A 3.5 kg drone lands on four thin legs, on grass, stone or a vehicle roof. Each leg needs a soft end.

- The leg is a straight tube, 12 mm outside. A plug with a 12 mm head, 2 mm thick, closes its lower end. A 0.6 mm bevel round the head leaves a flat face 10.8 mm across.
- Hard landing: up to 600 N along one leg.
- It must grip smooth surfaces, stay on in flight, and pull off by hand when worn.
- Sun, rain, mud, -10 to 40 °C.
- 16,000 a year, four on each aircraft.

Grip, weather and replacement by hand all point to a push-on rubber cap. EPDM stands sun and rain, and the cap is pressed in a simple two-plate mould.

The bore is 11.4 mm for a 12 mm leg, so the rubber is stretched by about 5% and holds without glue. It is 19 mm deep: 2 mm for the plug's head and 17 mm of grip on the tube. A small lead-in at the mouth helps it on.

The sole is 3 mm thick. 600 N over the plug's 10.8 mm face presses it with about 6.5 MPa at first, and this falls toward 5.3 MPa as the rubber fills the bevel and bears on the whole 12 mm head. At the ground a 2 mm edge radius leaves a flat about 9.7 mm across, so the pressure there starts at about 8 MPa and falls as the rubber spreads. The outside widens from 13.6 mm to 14.4 mm at the mouth, which gives draft.

CAD program (FreeCAD, mm):

```python
"""Foot."""

import FreeCAD as App
import Part
from FreeCAD import Vector

LEG_D = 12
SOLE_T = 3
FOOT_D, FOOT_H, RUBBER_GRIP = 14.4, 22, 0.6  # rubber caps are that much tight on their tubes


def turned(*profile):
    """A body of revolution about z, from (radius, z) corners."""
    points = [Vector(x, 0, z) for x, z in profile]
    face = Part.Face(Part.makePolygon(points + points[:1]))
    return face.revolve(Vector(0, 0, 0), Vector(0, 0, 1), 360)


r, bore = FOOT_D / 2, (LEG_D - RUBBER_GRIP) / 2
foot = turned((0, 0), (r - 0.4, 0), (r, FOOT_H), (bore + 0.5, FOOT_H), (bore, FOOT_H - 1), (bore, SOLE_T), (0, SOLE_T))
rim = [e for e in foot.Edges if isinstance(e.Curve, Part.Circle) and abs(e.CenterOfMass.z) < 0.01]
foot = foot.makeFillet(2, rim)

result = foot
Part.show(result)
```
